- Small pulley on the gear motor that drives a sweeper's roller brush, at 750 rpm in dusty air.
- Belt: one cogged V-belt, section SPZ, 9.7 mm wide. Datum diameter 63 mm, to keep the speed ratio.
- Motor shaft: 16 mm in diameter and 23.5 mm long from its shoulder, with a key 5 × 5 × 20 mm and an M6 thread in its end.
- The middle of the belt runs 15 mm from the shaft's shoulder.
- Torque: 9.5 N·m steady, 18 N·m at peak.
- The pulley must come off with hand tools.
- Yearly need: 100.

I turn it from C45. Steel flanks stand up to a gritty belt, and the key is loaded hard: 18 N·m at 8 mm radius is 2,250 N on about 15 × 2 mm of keyway, or 75 MPa.

The groove follows the standard for this belt and diameter: 34° between the flanks, 9.7 mm wide at the top and 11 mm deep, in a rim 67 mm across and 18 mm wide. That leaves 14.5 mm of metal between groove floor and bore.

A 28 mm collar stands 6 mm out towards the motor. It rests on the shaft's shoulder and puts the groove's middle at exactly 15 mm, so no spacer is needed. The whole pulley is 24 mm long, 0.5 mm more than the shaft, so a washer under the end screw presses on the pulley and not on the shaft. The bore is reamed and the keyway broached through.

CAD program (FreeCAD, mm):

```python
"""Motor pulley. The groove's middle is z = 0; the shaft's shoulder lies at z = -15, on the motor's side."""

import math

import FreeCAD as App
import Part
from FreeCAD import Vector


def turned(*profile):
    """A body of revolution about z, from (diameter, z) corners."""
    points = [Vector(d / 2, 0, z) for d, z in profile]
    face = Part.Face(Part.makePolygon(points + points[:1]))
    return face.revolve(Vector(0, 0, 0), Vector(0, 0, 1), 360)


def keyway(bore, width, depth, z0, z1):
    return Part.makeBox(bore / 2 + depth, width, z1 - z0, Vector(0, -width / 2, z0))


ROLLER_ARM_IN = 430
ROLLER_ARM_T = 8
ROLLER_ARM_OUT = ROLLER_ARM_IN + ROLLER_ARM_T
HOUSING_FLANGE = 6
BELT_X = 459
BIG_PULLEY = 118
SMALL_PULLEY = 63
PULLEY_W = 18
BELT_W = 9.7
GROOVE_DEPTH = 11
GROOVE_ANGLE = {BIG_PULLEY: 38, SMALL_PULLEY: 34}
PULLEY_MID = BELT_X - ROLLER_ARM_OUT


def groove_sizes(pitch_d):
    """Its middle, its widths at top and floor, and its depth."""
    return 0, BELT_W, BELT_W - 2 * GROOVE_DEPTH * math.tan(math.radians(GROOVE_ANGLE[pitch_d] / 2)), GROOVE_DEPTH


def groove(pitch_d):
    top, (_, wide, floor, depth) = pitch_d + 4, groove_sizes(pitch_d)
    return [(top, -PULLEY_W / 2), (top, -wide / 2), (top - 2 * depth, -floor / 2), (top - 2 * depth, floor / 2), (top, wide / 2), (top, PULLEY_W / 2)]


def pulley_profile(pitch_d, bore):
    return [(bore, HOUSING_FLANGE - PULLEY_MID), (28, HOUSING_FLANGE - PULLEY_MID), (28, -PULLEY_W / 2), *groove(pitch_d), (bore, PULLEY_W / 2)]


SMALL_PULLEY_PROFILE = pulley_profile(SMALL_PULLEY, 16)

pulley = turned(*SMALL_PULLEY_PROFILE)
pulley = pulley.cut(keyway(16, 5, 2.3, -20, 20))  # DIN 6885

result = pulley
Part.show(result)
```
